- Aims a small distance sensor at the floor ahead of a robot, to find stairs.
- Sits on a 3 mm thick plastic floor, over a window 16 mm wide and 28 mm long with 5 mm corners; the long side points outward.
- Datum: the window's centre on the floor's upper face.
- The beam passes through the datum and leans outward, 52° from straight down.
- Sensor: flange 39 × 14 mm, two holes 30 mm apart for 2.9 mm tapping screws, a 10 mm round nose 2 mm long in the middle.
- Load: the sensor's 6 g and the tug of its lead.
- The window should be closed round the beam.
- 1,200 a year.

The angle is the whole job, so sensor seat, beam hole and locating spigot belong in one piece. The beam hole runs 52° off the spigot. A mould would need a slanted core for it, while powder-printed nylon gives it free, and at this size many fit in one build. PA12 also holds tapping screws.

The body is a wedge 40 mm wide and 17 mm high, with its seat 18 mm from the datum along the beam. A 10.5 mm bore takes the sensor's nose and lets the beam out. Two 2.2 mm pilot holes, 30 mm apart, take the screws.

Below, a 15.6 × 27.6 mm spigot fills the window to the floor's full 3 mm, with 0.2 mm all round. It keeps the mount from being glued on askew, but not from going in back to front, so the fitter has to check that. At the underside the slanted bore still leaves 1.4 mm of spigot at its outer end.

CAD program (CadQuery, mm):

```python
"""Drop sensor mount. A wedge whose spigot fills a window in the plastic floor under it. -y points outward; the sensor looks down its bore."""

import math

import cadquery as cq

WALL = 3                                # thickness of the plastic floor
FIT = 0.2                               # glue line round an inset piece
DROP_TILT = 52
DROP_WINDOW = (16, 28)

DROP_PITCH = 30
tilt = math.radians(DROP_TILT)
DROP_SEAT = cq.Plane(
    origin=(0, 18 * math.sin(tilt), 18 * math.cos(tilt)),
    xDir=(1, 0, 0),
    normal=(0, math.sin(tilt), math.cos(tilt)),
)

inner, outer = (DROP_SEAT.toWorldCoords((0, along, 0)) for along in (8, -8))
toe = -DROP_WINDOW[1] / 2 - 2

wedge = (
    cq.Workplane("YZ")
    .polyline([(toe, 0), (inner.y, 0), (inner.y, inner.z), (outer.y, outer.z), (toe + 5, 2), (toe, 2)])
    .close()
    .extrude(DROP_PITCH / 2 + 5, both=True)
)
spigot = (
    cq.Workplane("XY")
    .rect(DROP_WINDOW[0] - 2 * FIT, DROP_WINDOW[1] - 2 * FIT)
    .extrude(-WALL)
    .edges("|Z")
    .fillet(5 - FIT)
)
bore = cq.Workplane(DROP_SEAT).circle(10.5 / 2).extrude(-40)
screws = cq.Workplane(DROP_SEAT).rarray(DROP_PITCH, 1, 2, 1).circle(2.2 / 2).extrude(-10)

result = wedge.union(spigot).cut(bore).cut(screws)
```
